Nine of these connect the coils of a servo motor in series, all in one plane at the end of the winding. Take the motor's axis as origin. Each link joins a 0.8 mm wire end at (29.5, 5) to another at (5, 38). The next link is the same thing turned by 30°, and so on round, so neighbours run side by side and must not touch.

They lie in beds of a moulded carrier, 1 mm below its surface, and must not stand out of it. The wire ends rise through the carrier and are soldered to the link. Resin covers everything afterwards. The current is 3.5 A continuous with peaks of about 10 A, at up to 155 °C. A year's need is 180,000.

The links have to pass each other without crossing, so each one spirals. It leaves the inner wire end at 30 mm radius and reaches the outer one at 38 mm, along a single arc of about 33 mm radius. Turned by 30°, the next link runs some 3.4 mm further in or out. About 1.3 mm remains even beside the eyes, enough for a moulded wall.

The strip is 1.4 mm wide and 0.8 mm thick. That is 1.12 mm², so 3.5 A makes 3.1 A/mm². At 0.8 mm it also stays 0.2 mm below the carrier's surface. Each end widens to an eye of 2.6 mm with a 1 mm hole. The hole lets the 0.8 mm wire enter easily, and the ring round it gives the solder a seat.

ETP copper conducts best and blanks cleanly. At 180,000 a year the link is stamped flat in one die, with no bends.

The model, in OpenSCAD:

```openscad
// Series link.

$fn = 96;

TEETH = 12;
// a coil's two ends
TAIL_OUT = [38, -5];
TAIL_IN = [29.5, 5];
TAIL_HOLE = 1;
LINK_T = 0.8;
LINK_W = 1.4;
LINK_EYE = 2.6;
TOOTH_STEP = 360 / TEETH;
eps = 0.01;

function turn(point, angle) = [
    point[0] * cos(angle) - point[1] * sin(angle),
    point[0] * sin(angle) + point[1] * cos(angle)
];

// Centre of the circle through three points.
function arc_centre(a, b, c) =
    let (u = b - a, v = c - a)
    a + [v[1] * (u * u) - u[1] * (v * v),
         u[0] * (v * v) - v[0] * (u * u)] / (2 * cross(u, v));

function arc_points(centre, r, from, to) = [
    for (i = [0 : $fn])
        let (a = from + (to - from) * i / $fn)
        centre + r * [cos(a), sin(a)]
];

// Band of width w along the arc from start through middle to end.
module arc_band(start, middle, end, w) {
    centre = arc_centre(start, middle, end);
    r = norm(start - centre);
    from = atan2(start[1] - centre[1], start[0] - centre[0]);
    to = atan2(end[1] - centre[1], end[0] - centre[0]);
    polygon(concat(
        arc_points(centre, r + w / 2, from, to),
        arc_points(centre, r - w / 2, to, from)
    ));
}

module link(eyes, middle) {
    arc_band(eyes[0], middle, eyes[1], LINK_W);
    for (p = eyes)
        translate(p) circle(d = LINK_EYE);
}

// From a coil's inner end to the outer end of the next coil of its phase.
module series_link() {
    eyes = [TAIL_IN, turn(TAIL_OUT, 3 * TOOTH_STEP)];
    middle = turn([(TAIL_IN[0] + TAIL_OUT[0]) / 2 + 0.3, 0], 1.5 * TOOTH_STEP);
    difference() {
        linear_extrude(LINK_T) link(eyes, middle);
        for (p = eyes)
            translate([p[0], p[1], -eps])
                cylinder(d = TAIL_HOLE, h = LINK_T + 2 * eps);
    }
}

series_link();
```
